An oven's rear panel has an opening, 522.4 wide, closed by a flush cover of 520 x 474 that weighs about 2 kg. Please design what the cover's upper edge rests on and is screwed to.

Take the middle of the cover's upper edge as datum, x sideways and y up. The opening's edge lies at y = 1.2. The cover's two upper M4 screws come at x = ±245, y = -15, and are driven from outside with no access behind. The piece sits on the inside of the 1 mm steel rear panel.

Before the cover goes on, an insulated chamber slides in through the opening. It is 522 x 452 over its binding wires, with corners of R51, and its middle passes at y = -237. It must not catch. 1,200 a year are needed.

The conflict is between the screws, 15 mm below the cover's edge, and the chamber, whose top passes only 11 mm below it. The chamber's round corners solve it: out at x = ±245 there is steel to spare.

So I take a flat strip of 1.5 mm DC01, 520 x 38, from y = 14 down to -24, and cut the chamber's own outline, grown by 0.5 mm all round, out of it. In the middle 24.5 mm of height remains, of which 10.5 mm backs the cover. At each end a tab reaches down to y = -24 and holds the screw, with 4.4 mm of metal between hole and cut-out. Above the opening nearly 13 mm laps the panel for welding.

The 0.5 mm is play for the chamber. A cut-out of exactly its outline would have none, and a binding wire could catch on the edge.

The holes are 5.4 mm, for M4 clinch nuts, because no spanner gets behind. A laser cuts the whole outline and it needs no bend.

The model, in OpenSCAD:

```openscad
// Cover ledge.

$fn = 192;

CLINCH_4 = 5.4;  // hole
FRAME_T = 1.5;
COVER_SCREW_IN = 15;
COVER_W = 520;
COVER_H = 474;
LEDGE_W = 38;
LEDGE_IN = 24;
ROOM_W = 415;
ROOM_H = 345;
WALL = 2.5;
OUT_W = ROOM_W + 2 * WALL;
OUT_H = ROOM_H + 2 * WALL;
BRACE_H = 25;
CAGE_W = OUT_W + 2 * BRACE_H;
CAGE_H = OUT_H + 2 * BRACE_H;
BLANKET_T = 25;
BLANKET_R = 50;
BINDING_WIRE = 1;
PASS_PLAY = 0.5;  // all round the wrapped chamber, so that no binding wire catches

module rounded_rectangle(w, h, r) {
    offset(r = r)
        square([w - 2 * r, h - 2 * r], center = true);
}

// The outline so far outside the chamber's blanket.
module wrapped(out) {
    rounded_rectangle(CAGE_W + 2 * (BLANKET_T + out), CAGE_H + 2 * (BLANKET_T + out), BLANKET_R + out);
}

// A strip behind the upper edge of an opening, with two clinch nuts; that edge of the cover lies on y = 0.
module ledge(width) {
    difference() {
        translate([0, LEDGE_W / 2 - LEDGE_IN])
            rounded_rectangle(width, LEDGE_W, 2);
        for (side = [-1, 1])
            translate([side * (width / 2 - COVER_SCREW_IN), -COVER_SCREW_IN])
                circle(d = CLINCH_4);
    }
}

linear_extrude(height = FRAME_T)
    difference() {
        ledge(COVER_W);
        translate([0, -COVER_H / 2])
            wrapped(BINDING_WIRE + PASS_PLAY);  // the wrapped chamber passes
    }
```
